- Carries the sliding friction disc of a holding brake and passes its torque, up to 3.3 N m, to a motor shaft.
- Datum: the hub's front face, against a shaft shoulder. A circlip closes the seat 12 mm behind it.
- Shaft seat 16.98 mm, with a 5 x 5 x 10 mm parallel key that stands 2 mm out of a 17 mm bore.
- Disc: 2 mm thick, working 7.45 to 9.45 mm from the datum and floating a few tenths rearward when the brake opens. Its hole has six keyways: 26.4 mm inside, 30.4 mm outside, 6.08 mm wide.
- The disc is met blind, from the rear, when housings are lowered over the shaft.
- Play between hub and shaft is not wanted.
- Dry; 20,000 a year.

The profile is the same along the whole length, which is just what powder pressing does well: spline and keyway come out of the tool finished. Only the bore and the lead-in are turned.

Six teeth, 6 mm wide on 26 and 30 mm diameters, leave 0.04 mm on each flank, so the disc slides freely. The brake's faces must keep it square, since over 2 mm of disc this play allows a tilt of 0.08 / 2 = 0.04 rad, or 2.3 degrees. At 3.3 N m the teeth carry about 3300 / 14 / 6 = 39 N each.

The keyway is the weak place in the ring, and so one tooth stands directly over it. There the wall is 15 - 10.8 = 4.2 mm in the middle; between teeth it would be 2.2 mm. The tooth doesn't help the keyway's corners: from them to the tooth's roots the wall is only about 2.0 mm, the weakest section of the hub. Even if it took the key's whole 3300 / 9.3 = 355 N, at a lever of 2.4 mm, its 2 x 12 mm would see about 355 / 24 + 355 x 2.4 / 8 = 120 MPa. Sintered copper steel, which yields above 200 MPa, bears that.

For the blind assembly the lead-in as drawn is not enough. The 1 mm chamfer on the rear tips ends at a radius of 14 mm, but the disc's hole between the keyways has only 26.4 / 2 = 13.2 mm, so the chamfer can't centre the disc. The flanks have no lead-in, and the teeth enter only with disc and hub in line within about 0.04 mm. The rear end must get a 0.5 mm bevel round the whole spline, flanks and roots too, pressed along with it; the shaft is then turned until the teeth enter the keyways. The bevel is shorter than the chamfer, so full teeth still reach 1.5 mm past the disc. The 17 mm bore leaves a thin film for retaining compound, which takes the play out of seat and key.

The part in build123d (millimetres):

```python
"""Brake hub."""

from build123d import *

SPLINES = 6
SPLINE_ROOT = 26
SPLINE_TIP = 30
SPLINE_W = 6
SPLINE_R = 0.6
HUB_L = 12
HUB_BORE = 17
HUB_LEAD = 1
KEY_W = 5
KEY_IN_HUB = 2.3
FIT_PLAY = 0.02


def half_section(points):
    """A closed outline of (radius, z) points, to be revolved about z."""
    return Plane.XZ * Face(Wire.make_polygon(points))


def spline_outline(play=0, room=0):
    """play: on each flank; room: at tips and roots."""
    with BuildSketch(mode=Mode.PRIVATE) as spline:
        with PolarLocations(SPLINE_ROOT / 2, SPLINES, 90):
            Rectangle(SPLINE_TIP / 2, SPLINE_W + 2 * play)
        Circle(SPLINE_TIP / 2 + room, mode=Mode.INTERSECT)
        Circle(SPLINE_ROOT / 2 + room)
        fillet([v for v in spline.vertices() if abs(v.Y) > 1e-6], SPLINE_R)
    return spline.sketch


def hub_bore_outline(diameter):
    with BuildSketch(mode=Mode.PRIVATE) as bore:
        Circle(diameter / 2)
        with Locations((0, HUB_BORE / 2 + KEY_IN_HUB)):
            RectangleRounded(KEY_W + 2 * FIT_PLAY, KEY_W, 0.25, align=(Align.CENTER, Align.MAX))
    return bore.sketch


HUB_LEAD_IN = [(SPLINE_TIP / 2 - HUB_LEAD, HUB_L), (SPLINE_TIP / 2, HUB_L - HUB_LEAD)]

with BuildPart() as hub:
    extrude(spline_outline(), amount=HUB_L)
    revolve(half_section([*HUB_LEAD_IN, (SPLINE_TIP / 2, HUB_L)]), Axis.Z, mode=Mode.SUBTRACT)
    extrude(hub_bore_outline(HUB_BORE), amount=HUB_L, mode=Mode.SUBTRACT)

result = hub.part
```
